The drip rate of an air-line oiler is set by turning a small brass needle with the fingers. The needle needs a grip. Heights count from the top of the clear dome's neck, with the needle shut.

- Needle: knurled shank, 3.2 mm across, from 3 to 9 mm. Below it is an M4 thread. The grip must stay on the shank and turn it without slipping.
- The needle rises 1.5 mm over its three turns.
- Neck: 10.5 mm across, not to be touched when shut. A brass bush, 7.5 mm across, stands 1 mm out of it.
- The dome below is 17.5 mm across. Drops are watched through it, so the grip should not overhang it.
- Cover the thread and bush from dirt.
- Finger torque only; oil, 5 to 60 °C.
- 100,000 are needed each year.

A push-on cap needs no screw and can go on last, after the needle is in place. Acetal is oil-proof and elastic enough to hold on a knurl, and at this size it moulds quickly.

The hub's bore is 3.12 mm, a press of 0.08 mm on the shank, with a small cone at its mouth to start it. The bore's closed end lands on the shank's top and sets the height.

A skirt hangs round the hub and keeps falling dirt off bush and thread. It is 12.5 mm across for the fingers, 5 mm less than the dome, and ends 0.8 mm above the neck when the needle is shut, so the needle always seats first. Its 9.5 mm mouth clears the 7.5 mm bush.

Hub, skirt and roof are all about 1.5 mm thick, with a ring-shaped hollow between, because a solid cap would sink as it cools.

CAD program (FreeCAD, mm):

```python
"""Needle cap. Heights count from 38 mm below the top of the dome's neck."""

import FreeCAD as App
import Part
from FreeCAD import Vector

DOME_NECK_Z = 38
CAP_D, CAP_H, CAP_Z = 12.5, 10, DOME_NECK_Z + 0.8


def rim(shape, radius, height):
    """The circular edges of a turned shape at this radius and height."""
    return [e for e in shape.Edges
            if isinstance(e.Curve, Part.Circle)
            and abs(e.Curve.Radius - radius) < 1e-4
            and abs(e.Curve.Center.z - height) < 1e-4]


SHANK_D = 3.2
SHANK_Z = 41
SHANK_TOP = 47

r, foot, bore = CAP_D / 2, CAP_Z, SHANK_D / 2 - 0.04
top = foot + CAP_H

profile = [(0, top), (r - 0.1, top), (r, foot), (r - 1.5, foot), (r - 1.7, SHANK_TOP + 0.3), (3.1, SHANK_TOP + 0.3), (2.95, SHANK_Z + 0.3),
           (bore + 0.3, SHANK_Z + 0.3), (bore, SHANK_Z + 0.6), (bore, SHANK_TOP), (0, SHANK_TOP)]
points = [Vector(x, 0, z) for x, z in profile]
face = Part.Face(Part.makePolygon(points + points[:1]))
part = face.revolve(Vector(0, 0, 0), Vector(0, 0, 1), 360)

part = part.makeFillet(1, rim(part, r - 0.1, top))
part = part.makeFillet(0.6, rim(part, r, foot))

result = part
Part.show(result)
```
